Design the sounding diaphragm of a small acoustic horn. A rubbed string pulls at its centre and makes it vibrate.

- Seat: flat nylon ring, 80 mm inside and 100 mm outside diameter, with six 2.9 mm tapping screws equally spaced at radius 45 mm.
- Centre: a brass button with a 4 mm shank and an 8 mm head. The head lies on the horn's side and is soldered on.
- Pull: 25 N steady, away from the seat, plus the vibration.
- The horn's skirt leaves 126 mm of room across.
- It must follow a very soft sound, yet keep its shape under the steady pull.
- Indoor use, one a year.

The diaphragm must be thin to speak and stiff enough for a steady 25 N. It also has to take solder at the centre, so I choose C260 brass shim, 0.5 mm thick.

The pull lifts it off its seat, so the screws carry it at radius 45. By the flat-plate formula the centre moves 0.8 mm if the edge is held flat and 1.9 mm if it can tilt; the sheet also stretches, which lowers both. At 0.3 mm thickness the same sums give 4.6 times as much. Stress beside the button's head is about 200 MPa at worst, which asks for hard-rolled shim.

The disc is 100 mm across, to cover the ring. Six 3.4 mm holes clear the screws, and a 4.1 mm centre hole locates the button for soldering. Laser cutting makes it in one pass, flat and without a die. How it sounds has to be tested.

The model, in FreeCAD:

```python
"""Front membrane."""

import math

import FreeCAD as App
import Part
from FreeCAD import Vector

CLEAR = {3: 3.4, 4: 4.5, 6: 6.6, 8: 9, 10: 11, 12: 13}  # clearance holes by thread
MEMBRANE_T = 0.5
MEMBRANE_SCREWS = 6
FRONT_MEMBRANE_D, FRONT_SCREW_R = 100, 45
BUTTON_D = 4
d = FRONT_MEMBRANE_D
screw_r = FRONT_SCREW_R

sheet = Part.makeCylinder(d / 2, MEMBRANE_T)
holes = [Part.makeCylinder(BUTTON_D / 2 + 0.05, MEMBRANE_T)]
for i in range(MEMBRANE_SCREWS):
    a = 2 * math.pi * i / MEMBRANE_SCREWS
    pos = Vector(screw_r * math.cos(a), screw_r * math.sin(a), 0)
    holes.append(Part.makeCylinder(CLEAR[3] / 2, MEMBRANE_T, pos))

result = sheet.cut(holes)
Part.show(result)
```
